- Turns a three-way valve on an oven's control panel and shows its position: upright is shut, a quarter turn left or right opens one of two ways.
- Datum: the panel's face. The valve's stem is 8 mm across and knurled, and ends 13.5 mm in front. Its last 8 mm has a flat, 3 mm from the axis, on top when the valve is shut.
- Round the stem are a nut, 24 mm across flats and 3 mm high, and a threaded neck, 20 mm across and 4.5 mm high. Both should be hidden.
- Nothing else stands within 55 mm of the axis.
- Finger torque only, against the valve's own stops.
- Room temperature to 60 °C, often wiped with alcohol; it should look like metal.
- 1,000 a year, with money for one small mould.

The user must read the valve's position at a glance, so the knob is a round cap with a straight grip across it. The grip is 11 mm wide at its foot and rises 11 mm above the 14 mm high cap. With two like ends, a quarter turn left looks the same as one to the right, so the end that is on top when the valve is shut has a mark: a groove along the grip's crest, 2 mm wide, 0.5 mm deep and 8 mm long, filled after plating with black two-part epoxy paint, which withstands wiping with alcohol.

ABS moulds this in one shot and takes chrome plating, which gives the metal look and a surface that wipes clean. Plating shows every sink mark, so the outer walls are kept near 2 mm and the grip is cored out from below by three pockets. The two webs between the pockets are still about 4 mm thick, twice the walls they join, and leave sink marks on the grip's flanks and crest. The middle 15.5 mm of the grip therefore has eight fine flutes, 1.5 mm wide and 0.4 mm deep, that run up each flank and across the crest, to hide them. The mark's groove starts 0.75 mm beyond the flutes, 8.5 mm from the axis, and ends at 16.5 mm, just short of the crest's end at 17 mm.

The cap is 42 mm across and hollow, which hides the nut, 28 mm over its corners. Its rim runs 1 mm off the panel, and the hub inside stops 1 mm short of the valve's neck.

The hub has a D-shaped bore, 8 mm deep, so the knob fits only one way round. The bore narrows from 8.06 to 7.9 mm: it starts easily on the stem and ends tight on the knurl.

The part in build123d (millimetres):

```python
"""Knob. Its rim is on z = 0, 1 mm in front of the panel's face; y is up when the valve is shut.

KNOB_Z and STEM_TOP are heights from the panel's back, 1.5 mm behind its face.
"""

from build123d import *

KNOB_D, KNOB_H, GRIP_W, GRIP_H, KNOB_WALL, KNOB_Z = 42, 14, 11, 11, 2, 2.5
STEM_D, STEM_TOP, STEM_FLAT, FLAT_L = 8, 15, 3, 8
FLUTES, FLUTE_PITCH, FLUTE_R, FLUTE_BEND = 8, 2, 0.9, 2.4  # they hide the sink marks over the grip's webs
MARK_W, MARK_L, MARK_DEPTH, MARK_Y = 2, 8, 0.5, 12.5  # on the end that is up when the valve is shut


def nearest(shapes, point):
    return min(shapes, key=lambda shape: (shape.center() - Vector(point)).length)


def turned(profile):
    """A round piece from its half section, as (radius, z)."""
    with BuildPart() as piece:
        with BuildSketch(Plane.XZ):
            Polygon(*profile, align=None)
        revolve(axis=Axis.Z)
    return piece.part


def solid_round(outline):
    return turned([(0, outline[0][1]), *outline, (0, outline[-1][1])])


wall, r, top = KNOB_WALL, KNOB_D / 2, KNOB_H + GRIP_H
seat = STEM_TOP - KNOB_Z

# A flute's axis runs 0.5 outside the cap and the grip, from foot to foot over the crest: that makes it 0.4 deep.
half = [(GRIP_W / 2 + 3.5, 0, KNOB_H + 0.5), (GRIP_W / 2 + 0.46, 0, KNOB_H + 0.5), (GRIP_W / 2 - 0.54, 0, top + 0.5)]
run = half + [(-x, y, z) for x, y, z in half[::-1]]
with BuildPart() as flute:
    with BuildLine():
        FilletPolyline(*run, radius=FLUTE_BEND)
    with BuildSketch(Plane(run[0], z_dir=Vector(run[1]) - Vector(run[0]))):
        Circle(FLUTE_R)
    sweep()
with BuildPart() as knob:
    with BuildSketch(Plane.XZ) as side:
        Polygon((0, 0), (r, 0), (r, KNOB_H), (GRIP_W / 2, KNOB_H), (GRIP_W / 2 - 1, top), (0, top), align=None)
        fillet(nearest(side.vertices(), (GRIP_W / 2, KNOB_H)), 3)
        fillet(nearest(side.vertices(), (GRIP_W / 2, top)), 2)
        mirror(about=Plane.YZ)
    extrude(amount=r, both=True)
    add(solid_round([(r, 0), (r - 0.5, KNOB_H - 2), (r - 1.5, KNOB_H - 0.2), (r - 2.5, top - 1.5), (r - 4.5, top + 0.5)]), mode=Mode.INTERSECT)
    add(turned([(0, 0), (r - wall, 0), (r - wall - 0.6, KNOB_H - wall), (6.2, KNOB_H - wall), (6, seat - FLAT_L), (0, seat - FLAT_L)]), mode=Mode.SUBTRACT)
    for y, length in ((-11.5, 10.4), (0, 4.8), (11.5, 10.4)):  # the grip is cored out
        for z, less in ((KNOB_H - wall, 0), (top - wall, 1.5)):
            with BuildSketch(Plane((0, y, z))):
                RectangleRounded(GRIP_W - 2 * wall - less, length - less / 3, 2)
        loft(mode=Mode.SUBTRACT)
    for z, bore in ((seat - FLAT_L, STEM_D / 2 + 0.03), (seat, STEM_D / 2 - 0.05)):  # D bore, tight on the stem's knurled end
        with BuildSketch(Plane.XY.offset(z)):
            Circle(bore)
            with Locations((0, STEM_FLAT + 1 + bore - STEM_D / 2)):
                Rectangle(STEM_D, 2, mode=Mode.SUBTRACT)
    loft(mode=Mode.SUBTRACT)
    with GridLocations(0, FLUTE_PITCH, 1, FLUTES):
        add(flute.part, mode=Mode.SUBTRACT)
    with BuildSketch(Plane.XY.offset(top)), Locations((0, MARK_Y)):
        SlotOverall(MARK_L, MARK_W, rotation=90)
    extrude(amount=-MARK_DEPTH, mode=Mode.SUBTRACT)  # filled with black epoxy paint after plating

result = knob.part
```
